- The job: close the nose of a hand mixer's housing and the front of its neck, going on after the housing is closed, straight from the front, with no visible fastening.
- Datum: barrel axis, x back from the nose, y across, z up.
- Housing edge: barrel Ø85 mm with a 2 mm wall, ending at x 7. From z 52 the edge curves back through x/z 10.5/76 and 19.5/89 to 32/94, then goes straight up to the handle's top at z 99.5. The neck is 32 mm wide.
- Recesses inside the housing's side walls, x 18 to 22.4, 8.5 mm high, on both sides: at z ±23 (wall inside at radius 40.5, recess to 41.4) and z 47 (wall 13.4 from the middle, recess to 14.0).
- A thumb button, Ø13.2 mm, slides vertically at x 18.5.
- A screw end inside reaches x 3.1 on the axis.
- Splashes, flour, a 1 m fall.
- 150,000 a year.

With six recesses waiting in the housing, snap hooks do the fastening and nothing shows outside. The cover is moulded in ABS, which is tough enough for the fall and springy enough for one assembly.

Each hook is about 7 mm wide and 1.6 mm thick, and is free for 11.2 mm between the cover's rim and its barb. A barrel hook bends 0.75 mm on the way in: 1.5 × 1.6 × 0.75 / 11.2² = 1.4% strain. The barb's catching face stands 0.1 mm behind the recess's edge, so the cover sits close without being forced.

The outer wall is 2 mm and continues the housing's surface with a 0.1 mm gap at the seam. A flute 1.3 mm deep outlines a tongue on the nose. The wall follows it inside, so its thickness stays even. The button's hole is 13.5 mm.

The model, in FreeCAD:

```python
"""Front cover."""

import math

import FreeCAD as App
import Part
from FreeCAD import Vector

R = 42.5
WALL = 2
FACE_X = -0.5
SEAM_X = 7
BARREL_END = 30
TONGUE_W, TONGUE_Z, FLUTE_R, FLUTE_DEPTH = 33, -5, 2.5, 1.3
HANDLE_W, BROW_X, NECK_X, NECK_Z = 32, 1, 46, 52
GRIP_X, GRIP_TOP, GRIP_LOW = 66, 99.5, 73.5
BROW = [(BROW_X, NECK_Z), (4.5, 73), (14, 93), (34, GRIP_TOP), (GRIP_X, GRIP_TOP)]
THROAT = [(NECK_X, NECK_Z), (49.5, 68.5), (GRIP_X, GRIP_LOW)]
BROW_R, GRIP_R = 3, 11
SEAM = [(SEAM_X, NECK_Z), (10.5, 76), (19.5, 89), (32, 94)]
EJECT_X = 18.5
EJECT_D = 13
HOOKS_Z, NECK_HOOK_Y, NECK_HOOK_Z, HOOK_W, CATCH_X, BARB = (-23, 23), 13.15, 47, 7, 18, 0.75
LEAN = math.tan(math.radians(1))

ORIGIN, X_AXIS, Y_AXIS = Vector(0, 0, 0), Vector(1, 0, 0), Vector(0, 1, 0)


def spline(points, start, end):
    """Edge through the points, with the given directions at its ends."""
    curve = Part.BSplineCurve()
    curve.interpolate(Points=points, InitialTangent=start, FinalTangent=end)
    return curve.toShape()


def rounded_polygon(points, radii):
    """Closed wire through the points, each corner rounded to its radius (0 keeps it sharp)."""
    corners = []
    for k, (point, radius) in enumerate(zip(points, radii)):
        back = (points[k - 1] - point).normalize()
        ahead = (points[(k + 1) % len(points)] - point).normalize()
        half = back.getAngle(ahead) / 2
        reach = radius / math.tan(half)
        middle = point + (back + ahead).normalize() * (radius / math.sin(half) - radius)
        corners.append((point + back * reach, middle, point + ahead * reach))
    edges = []
    for k, corner in enumerate(corners):
        following = (k + 1) % len(corners)
        edges.append(Part.LineSegment(corner[2], corners[following][0]).toShape())
        if radii[following]:
            edges.append(Part.Arc(*corners[following]).toShape())
    return Part.Wire(edges)


def handle_section(outer, inner, edge_r, inset, slant):
    """Half a section of the handle, from its outer to its inner edge."""
    across = inner - outer
    start, end, half = inset / slant[0], across.Length - inset / slant[1], HANDLE_W / 2 - inset
    across.normalize()
    corners = [
        (start, 0),
        (end, 0),
        (end - half * LEAN, half),
        (start + half * LEAN * (edge_r - BROW_R) / (GRIP_R - BROW_R), half - 1),
    ]
    return rounded_polygon(
        [outer + across * x + Y_AXIS * y for x, y in corners],
        [0, 0, GRIP_R - inset, edge_r - inset],
    )


def handle(inset):
    """The neck, up to the grip, inset from the outside."""
    brow, throat = (
        spline([Vector(x, 0, z) for x, z in line], Vector(0, 0, 1), Vector(1, 0, 0))
        for line in (BROW, THROAT)
    )
    sections = []
    for t in (k / 14 for k in range(15)):
        blend = min(max((t - 0.45) / 0.45, 0), 1)
        at_brow, at_throat = (
            line.Curve.parameterAtDistance(t * line.Length, line.FirstParameter) for line in (brow, throat)
        )
        outer, inner = brow.valueAt(at_brow), throat.valueAt(at_throat)
        across = (inner - outer).normalize()
        slant = [
            across.cross(brow.tangentAt(at_brow)).Length,
            across.cross(throat.tangentAt(at_throat)).Length,
        ]
        edge_r = BROW_R + (GRIP_R - BROW_R) * blend**2 * (3 - 2 * blend)
        sections.append(handle_section(outer, inner, edge_r, inset, slant))
    root = Part.Face(sections[0]).extrude(Vector(0, 0, R / 2 - NECK_Z))
    half = Part.makeLoft(sections, True, False, False, 8).fuse(root)
    return half.fuse(half.mirror(ORIGIN, Y_AXIS))


def form(inset=0):
    """The outside of the housing's front, or the room that lies inset from it."""
    r, flute_x = R - inset, FACE_X + FLUTE_DEPTH - FLUTE_R

    # runs round the tongue on the nose
    down = Vector(0, 0, -1)
    legs = [
        Part.makeCylinder(FLUTE_R + inset, NECK_Z - TONGUE_Z, Vector(flute_x, y, NECK_Z), down)
        for y in (TONGUE_W / 2, -TONGUE_W / 2)
    ]
    circle = Part.makeCircle(FLUTE_R + inset, Vector(flute_x, TONGUE_W / 2, TONGUE_Z), down)
    bend = Part.Face(Part.Wire([circle])).revolve(Vector(flute_x, 0, TONGUE_Z), Vector(-1, 0, 0), 180)
    flute = bend.multiFuse(legs)

    profile = rounded_polygon(
        [
            Vector(FACE_X + inset, 0, 0),
            Vector(BARREL_END, 0, 0),
            Vector(BARREL_END, r, 0),
            Vector(SEAM_X, r, 0),
            Vector(FACE_X + inset, r - 0.15, 0),
        ],
        [0, 0, 0, 0, 2.5 - inset],
    )
    # the revolved faces close under the handle outside, and under a hook inside
    closing_angle = math.degrees(math.asin(HOOKS_Z[1] / r)) if inset else 90
    barrel = Part.Face(profile).revolve(ORIGIN, X_AXIS, 360)
    barrel.rotate(ORIGIN, X_AXIS, closing_angle)
    body = barrel.fuse(handle(inset))
    if not inset:  # the blends of the neck into the barrel
        edges = []
        for y in (HANDLE_W / 2, -HANDLE_W / 2):
            near = Vector(20, y, R - 3)
            edges.append(min(body.Edges, key=lambda e: (e.CenterOfMass - near).Length))
        body = body.makeFillet(2, edges)
    return body.cut(flute)


def ahead_of_seam(gap=0):
    """All that lies on the front cover's side of the seam."""
    seam = spline([Vector(x, -100, z) for x, z in SEAM], Vector(0, 0, 1), Vector(1, 0, 0.25))
    border = Part.makePolygon(
        [
            Vector(x, -100, z)
            for x, z in (SEAM[-1], (SEAM[-1][0], 150), (-50, 150), (-50, -100), (SEAM_X, -100), SEAM[0])
        ]
    )
    region = Part.Face(Part.Wire([seam] + border.Edges)).extrude(Vector(0, 200, 0))
    region.translate(Vector(-gap, 0, 0))
    return region


def hook(front_x, wall_y):
    """Section of a snap hook that grows from the front wall and lies against the side wall."""
    root, back, catch = front_x + 1.2, SEAM_X - 0.1, CATCH_X + 0.1
    points = [
        Vector(x, wall_y + y, 0)
        for x, y in (
            (root, -1.9),
            (catch + 3.5, -1.55),
            (catch + 3.5, -0.6),
            (catch + 0.6, BARB),
            (catch, BARB),
            (catch, -0.15),
            (back, -0.15),
            (back, 0.5),
            (root, 0.5),
        )
    ]
    return Part.Face(Part.makePolygon(points + points[:1]))


def hook_outline(z):
    """Block that bounds a hook's width, which narrows towards the tip."""
    wide = (HOOK_W + 0.6) / 2
    narrow = wide - 24 / math.tan(math.radians(89.2))
    points = [
        Vector(0, 0, z - wide),
        Vector(24, 0, z - narrow),
        Vector(24, 0, z + narrow),
        Vector(0, 0, z + wide),
    ]
    return Part.Face(Part.makePolygon(points + points[:1])).extrude(Vector(0, R, 0))


neck_section = hook(BROW_X, NECK_HOOK_Y)
neck_section.translate(Vector(0, 0, NECK_HOOK_Z - HOOK_W / 2 - 0.5))
neck_hook = neck_section.extrude(Vector(0, 0, HOOK_W + 1))
hook_outlines = Part.makeCompound([hook_outline(z) for z in (*HOOKS_Z, NECK_HOOK_Z)])
hooks = (
    hook(FACE_X, R - WALL)
    .revolve(ORIGIN, X_AXIS, 360)
    .fuse(neck_hook)
    .common(hook_outlines)
)

eject_hole = Part.makeCylinder(EJECT_D / 2 + 0.25, 30, Vector(EJECT_X, 0, GRIP_TOP - 15))
cover = (
    form()
    .cut(form(WALL))
    .common(ahead_of_seam(0.1))
    .fuse(hooks)
    .fuse(hooks.mirror(ORIGIN, Y_AXIS))
    .cut(eject_hole)
    .removeSplitter()
)

result = cover
Part.show(result)
```
